A robot's curved door is carried at its foot. Its top needs a tie to the turning axis, or it would give when somebody leans on it.

- Pivot: a fixed nylon sleeve, 8 mm in diameter and 9 mm long, hanging from a roof plate on the door's axis. A 12 mm washer closes its lower end.
- Door: a flat tab with two M3 clearance holes, 106 mm from the axis and 10 mm either side of the centreline. Its top is 0.7 mm above the washer, and screws come from below.
- The roof plate is 8.3 mm above the tab.
- The door turns 95 degrees, several times an hour.
- Load: 100 N toward or away from the axis.
- 3,000 a year.

The load runs straight along the line from tab to pivot, so a flat link is enough: 1.5 mm steel DC01, laser-cut and zinced, with no bends.

It tapers from 34 mm at the door, where it holds two screws, to 20 mm round the pivot. There the hole leaves about 12.8 × 1.5 = 19 mm², so 100 N is some 5 MPa. When the door is pushed inwards the link is in compression, and its end is free to slide up the sleeve. Taken as a 20 mm strip 106 mm long, clamped at the tab and free at the pivot, it would buckle at about 260 N. Should the tab give and let the end climb sooner, the roof plate stops it after 6.8 mm; there 100 N bends the strip to at most some 90 MPa, and DC01 yields at 140 MPa or more.

The pivot hole is 8.4 mm. Its 0.4 mm of play lets the door's top find its own centre, as the bearings at the foot already fix the axis. Two 4.2 mm holes take pressed-in M3 nuts, because no tool gets between link and roof.

The model, in build123d:

```python
"""Door stay."""

from build123d import *

def mirrored(*spots):
    return [(side * x, *rest) for x, *rest in spots for side in (-1, 1)]


STANDOFF_HOLE = 4.2
FAR = 400  # reach of cuts that go right through
STAY_SCREWS = mirrored((10, -106))
PIVOT_D = 8
PIVOT_PLAY = 0.4
SHEET_T = 1.5


def holes(places, d, deep=2 * FAR):
    with Locations(*places):
        Cylinder(d / 2, 2 * deep, mode=Mode.SUBTRACT)


(x, y), edge = STAY_SCREWS[1], 7
with BuildPart() as stay:
    with BuildSketch() as outline:
        Polygon((-x - edge, y - edge), (x + edge, y - edge), (x, 11), (-x, 11), align=None)
        fillet(outline.vertices(), 5)
    extrude(amount=SHEET_T)
    holes([(0, 0)], PIVOT_D + PIVOT_PLAY)
    holes(STAY_SCREWS, STANDOFF_HOLE)

result = stay.part
```
